With one hand on the handle of a coffee pot, the user opens the lid by pressing this part with the thumb. The lid weighs about 0.45 N, acting 43 mm from the hinge pin. The part is fixed to a hinge leaf 10 mm wide, whose flat top lies 2.4 mm above the pin's axis and runs from 19.5 to 8 mm in front of it, toward the lid's middle; from there a backing face rises toward the pin at 32 degrees for 2.8 mm. A hollow of 9.2 mm radius blends the two faces. The thumb should need under 5 N, but may press with 20 N when it pushes badly. The part gets warm, is touched daily and is made 50,000 times a year.

A bent strip does this job, and at this volume a progressive die trims, bends and parts it in one pass. I use 1.2 mm stainless steel 304, tumbled and polished for the thumb.

The strip is 13 mm wide, so it overhangs the 10 mm leaf by 1.5 mm a side and leaves a corner for a weld along each edge. One part lies flat on the leaf. The other rises at 32 degrees, 14.5 mm long, and the leaf's backing face supports its root. Pressed badly, the free length sees about 20 x 11.7 / 3.1 = 75 MPa.

Pressed square at its very end, the tab acts 9 mm from the pin: 0.45 x 43 / 9 = 2.2 N before friction. A thumb also presses 3 mm further in, and that sets the length: there the tab acts 6 mm from the pin and needs 0.45 x 43 / 6 = 3.2 N. A rising part of 11.5 mm would act only 3 mm from the pin there and need 6.5 N, which misses the limit by about 1.5 N.

The corners are rounded, 6 mm at the front and 3.5 mm at the thumb's end.

CAD program (FreeCAD, mm):

```python
"""Thumb tab.

Origin: where the undersides of the flat and the rising part would meet if the bend were sharp,
8 mm in front of the pin's axis and 2.4 mm above it. x runs toward the pin, z up from the leaf's flat top.
"""

from math import cos, radians, sin, tan
import FreeCAD as App
import Part
from FreeCAD import Vector

TAB_W, TAB_T, TAB_FRONT, TAB_KNEE, TAB_LEVER, TAB_BEND, TAB_BEND_R = 13, 1.2, 23, 8, 14.5, 32, 8
TAB_CORNERS = 6, 3.5

c, s = cos(radians(TAB_BEND)), sin(radians(TAB_BEND))
setback = (TAB_BEND_R + TAB_T) * tan(radians(TAB_BEND / 2))
back = TAB_KNEE - TAB_FRONT
tip = TAB_LEVER * c, TAB_LEVER * s


def point(x, z):
    return Vector(x, TAB_W / 2, z)


def bend_point(radius, angle):
    """Point on the bend, at an angle from its start on the flat."""
    a = radians(angle)
    return point(-setback + radius * sin(a), TAB_BEND_R + TAB_T - radius * cos(a))


under = [bend_point(TAB_BEND_R + TAB_T, a) for a in (0, TAB_BEND / 2, TAB_BEND)]
upper = [bend_point(TAB_BEND_R, a) for a in (TAB_BEND, TAB_BEND / 2, 0)]
tip_under = point(*tip)
tip_upper = point(tip[0] - TAB_T * s, tip[1] + TAB_T * c)
back_under = point(back, 0)
back_upper = point(back, TAB_T)

profile = Part.Wire([
    Part.LineSegment(back_under, under[0]).toShape(),
    Part.Arc(*under).toShape(),
    Part.LineSegment(under[2], tip_under).toShape(),
    Part.LineSegment(tip_under, tip_upper).toShape(),
    Part.LineSegment(tip_upper, upper[0]).toShape(),
    Part.Arc(*upper).toShape(),
    Part.LineSegment(upper[2], back_upper).toShape(),
    Part.LineSegment(back_upper, back_under).toShape(),
])
tab = Part.Face(profile).extrude(Vector(0, -TAB_W, 0))

# Only the corner edges are as short as the tab is thick
corners = [e for e in tab.Edges if abs(e.Length - TAB_T) < 1e-4]
tab = tab.makeFillet(TAB_CORNERS[0], [e for e in corners if e.CenterOfMass.x < 0])
corners = [e for e in tab.Edges if abs(e.Length - TAB_T) < 1e-4]
tab = tab.makeFillet(TAB_CORNERS[1], [e for e in corners if e.CenterOfMass.x > 0])

result = tab
Part.show(result)
```
